- Keeps a coated fibre from sliding along its holder while the user's other hand shuts the flap.
- Datum: floor of a pocket in the aluminium holder, on the holder's centre line; y to the rear, z up.
- Pocket: 4.6 mm along the fibre, from y -4.1 rearward, corners of 0.8 radius, 1.54 deep. At y 0.55 it opens into a cable slot that must stay free.
- Fibres: 900 µm coating at y -1.0 and 250 µm coating at y -2.5, both with their axis at z 1.5. Metal grooves carry them on both sides of the pocket.
- The flap begins 0.2 beyond the pocket's right end.
- Load: light finger pressure from above.
- -10 to 50 °C, skin grease and cleaning alcohol.
- One per tool, 3,000 a year.

Friction is the whole job, so this is a rubber block; I choose NBR. Compression moulding forms its grooves directly, and with the mould parting at the flat underside there is no undercut.

It is 4.5 by 4.45 mm, 0.05 smaller than the pocket at each closed side. Its rear edge stops at y 0.4, 0.15 short of the cable slot. The flat underside is bonded to the pocket's floor.

The two vees are 90° and put each coating's axis at z 1.5, so the fibre runs straight from metal to rubber and back. Their roots lie at z 0.86 and 1.32, which leaves solid rubber under both.

The top is at z 1.84, 0.3 above the holder. A 250 µm coating ends at z 1.63, so a finger meets the rubber first and squeezes it against the fibre.

CAD program (OpenSCAD, mm):

```openscad
// Groove pad, drawn in its place in the fibre cleaver: z 0 is the bench and the pocket's floor is at z 27.3125.
// y is as in the brief; the pocket runs from x -39.2 to its right end at x -34.6.

$fn = 96;
eps = 0.01;

DECK = 25.5;
PAD_T = 1.5;
CLAMP_T = 1.5;
BED = DECK + CLAMP_T + PAD_T;  // top of the clamps' lower pads beside the blade, where the bare glass lies; PAD_T is their thickness, not this part's
GLASS = 0.125;  // IEC 60793-2
HOVER = 0.25;  // unclamped, the glass stands so far over the pads: its cleaved end clears the returning blade
FIBRE_Z = BED + HOVER + GLASS / 2;
HOLDER_TOP = BED + HOVER + 0.1;
VEES = [[-1, 0.9], [-2.5, 0.25]];  // y and diameter of the coating
CABLE_H = 3;
CHANNEL_Z = FIBRE_Z - CABLE_H / 2;
POCKET_R = 0.8;
GRIP = [-39.2, -4.1, -34.6, 0.4];
GRIP_PROUD = 0.3;

x0 = GRIP[0];
y0 = GRIP[1];
x1 = GRIP[2];
y1 = GRIP[3];
top = HOLDER_TOP + GRIP_PROUD;

// 90 degree grooves that bring each coating's axis to one height, seen along x.
module vees(top, axis = FIBRE_Z) {
    for (v = VEES) {
        y = v[0];
        z = axis - v[1] / sqrt(2);
        polygon([[y, z], [y + top - z, top], [y - top + z, top]]);
    }
}

module pad() {
    difference() {
        translate([x0 + 0.05, y0 + 0.05, CHANNEL_Z])
            linear_extrude(top - CHANNEL_Z)
                offset(r = POCKET_R)
                    offset(delta = -POCKET_R)
                        square([x1 - x0 - 0.1, y1 - y0 - 0.05]);
        translate([x0, 0, 0])
            rotate([90, 0, 90])
                linear_extrude(x1 - x0)
                    vees(top + eps);
    }
}

pad();
```
